- Two M12 proximity sensors, 36 long with a 4 mm range, tell when a lift beam is 8 mm from either end of its 80 mm stroke. This part holds them.
- Datum: x = 0 at the beam's face, away from the beam; y = 0 on the sensors' line; z = 0 on the steel base plate.
- Lowered, the beam fills z = 102 to 132.
- Gear housing from y = 22; splash wall at x = 5 to 8 from y = -25.
- A castor's upright axis stands at x = 115, y = -100. Its wheel sweeps a radius of 101, and the plate is cut away to 105.
- Only the weight of sensors and leads; floor vibration.
- Damp bay.
- One at each end of the vehicle, 120 a year.

Two sensors, one above the other, facing the beam: an upright strip with a foot does it. It is 5 mm stainless 304, laser-cut and bent once, stiff enough to stand 220 mm tall without a brace.

The sensor holes are at z = 110 and 204. The lower sensor loses the beam's lower edge 8 mm into the stroke, and the upper one meets its top edge 8 mm before the end. The holes are 12.4 mm, and a nut on each side of the sheet sets the gap to the beam, 2 mm as drawn.

The upright stands at x = 12, so the sensors' 36 mm pass through it with their leads behind. At 40 mm wide the mast fits between gear housing and splash wall.

The foot points away from the beam and takes two M6 screws. Its outer corner would lie 97 mm from the castor's axis, inside the wheel's sweep, so 15 mm is cut off it. The foot is drilled after bending, so that the bend's tolerance doesn't shift the mast.

The model, in CadQuery:

```python
"""Sensor mast, drawn where it stands in the vehicle: the brief's datum lies at x = 490, y = -90, z = 38."""

import cadquery as cq

CLEARANCE = 30
FLOOR_T = 8
STROKE = 80
FLOOR_TOP = CLEARANCE + FLOOR_T
FRAME_R = 6.5
LIFT_X = 455
BEAM_Z = 140
BEAM_W = 70
BEAM_T = 30
SENSOR_X = LIFT_X + BEAM_W / 2 + 2
SENSOR_Y = -90
SENSOR_D = 12
SENSOR_Z = (BEAM_Z + 8, BEAM_Z + BEAM_T + STROKE - 8)  # they switch 8 before each end; the rest is counted by the encoder, and taught
MAST_X, MAST_T, MAST_W, MAST_FOOT, MAST_SCREWS = SENSOR_X + 10, 5, 40, 48, (22, 38)
MAST_CORNER = 15  # cut off its foot, to clear the castor's sweep
CLEAR = {3: 3.4, 4: 4.5, 5: 5.5, 6: 6.6, 8: 9, 10: 11}

MAST_HOLES = [(MAST_X + x, SENSOR_Y) for x in MAST_SCREWS]

top = SENSOR_Z[1] + 16
bend = FRAME_R + MAST_T  # outer radius of the bend

mast = (
    cq.Workplane("XZ", origin=(0, SENSOR_Y, 0))
    .moveTo(MAST_X + MAST_FOOT, FLOOR_TOP)
    .lineTo(MAST_X + bend, FLOOR_TOP)
    .tangentArcPoint((MAST_X, FLOOR_TOP + bend), relative=False)
    .lineTo(MAST_X, top)
    .lineTo(MAST_X + MAST_T, top)
    .lineTo(MAST_X + MAST_T, FLOOR_TOP + bend)
    .tangentArcPoint((MAST_X + bend, FLOOR_TOP + MAST_T), relative=False)
    .lineTo(MAST_X + MAST_FOOT, FLOOR_TOP + MAST_T)
    .close()
    .extrude(MAST_W / 2, both=True)
    .edges("|Z and >X")
    .edges("<Y")
    .chamfer(MAST_CORNER)
)

screw_holes = (
    cq.Workplane("XY", origin=(0, 0, FLOOR_TOP))
    .pushPoints(MAST_HOLES)
    .circle(CLEAR[6] / 2)
    .extrude(MAST_T)
)
sensor_holes = (
    cq.Workplane("YZ", origin=(MAST_X, 0, 0))
    .pushPoints([(SENSOR_Y, z) for z in SENSOR_Z])
    .circle(SENSOR_D / 2 + 0.2)
    .extrude(MAST_T)
)

result = mast.cut(screw_holes).cut(sensor_holes)
```
